- Supports the lower ends of two steering pins on a mining truck's front wheel, so that neither pin is loaded from one side only.
- Datum: the wheel's kingpin axis, x outboard, y to the rear.
- Pins, both 79.6 mm for 80 bores: tie rod at (-280, 850), steering cylinder at (-170, 520).
- It hangs from the underside of a steel block with corners at (-125, 135), (145, 135), (55, 350) and (-125, 350).
- Loads on this part, mostly along x and in both directions: 130 kN at the tie rod, 190 kN at the cylinder.
- Mud, stones and shock; 80 needed a year for left and right wheels.

The tie rod governs: its pin is 500 behind the block, so 130 kN bends the part with 65 kN m at the block's rear edge. Cut from 40 mm S355, the plate is 274 wide there, which gives 130 MPa, a little over a third of yield. The cylinder's 190 kN acts only 170 out and gives half of that; both together make 194 MPa, still well under yield. Yield does not settle it, though, because the loads reverse. Where the block's rear weld ends, close to the plate's outer edge, the tie rod alone swings the stress between about +115 and -115 MPa, a range of 230. A welded attachment over 100 long (fatigue class 56) bears that for 2,000,000 × (56 / 230)³, or about 29,000 full swings. The plate is therefore not yet cleared for fatigue: before it is made, the full-load swings in its life must be counted against that figure, and the weld's own throat reckoned in the same way.

The outline wraps two 30 radius corners at the block and a 95 radius eye at the tie rod. At the front and outer side it stands 10 or more proud of the block, a ledge for the fillet weld. The eye leaves 55 of metal round its bore, and the cylinder's bore has at least 49. Bearing pressure there is 190 kN / (80 × 40) = 59 MPa.

Both bores are ground for the pins. The flat plate is turned over for the opposite wheel.

The part in CadQuery (millimetres):

```python
"""Lower steering arm."""

from math import acos, atan2, cos, dist, radians, sin
import cadquery as cq

KINGPIN_X = 2080
STEER_PIN_D = 80
ARM_LOWER_T = 40
TIE_PIN = (1800, 850)
RAM_PIN = (1910, 520)


def lobes(*circles):
    """The outline that a band takes round circles (u, v, radius), listed anticlockwise."""
    ways = [atan2(b[1] - a[1], b[0] - a[0]) - acos((a[2] - b[2]) / dist(a[:2], b[:2])) for a, b in zip(circles, circles[1:] + circles[:1])]
    on = lambda c, way: (c[0] + c[2] * cos(way), c[1] + c[2] * sin(way))
    outline = cq.Workplane("XY").moveTo(*on(circles[0], ways[-1]))
    for k, c in enumerate(circles):
        if k:
            outline = outline.lineTo(*on(c, ways[k - 1]))
        turn = (ways[k] - ways[k - 1]) % radians(360)
        outline = outline.threePointArc(on(c, ways[k - 1] + turn / 2), on(c, ways[k]))
    return outline.close()


ARM_PINS = [(x - KINGPIN_X, y) for x, y in (TIE_PIN, RAM_PIN)]

result = (
    lobes((-105, 155, 30), (130, 155, 30), (*ARM_PINS[0], 95))
    .extrude(ARM_LOWER_T)
    .pushPoints(ARM_PINS)
    .circle(STEER_PIN_D / 2)
    .cutThruAll()
)
```
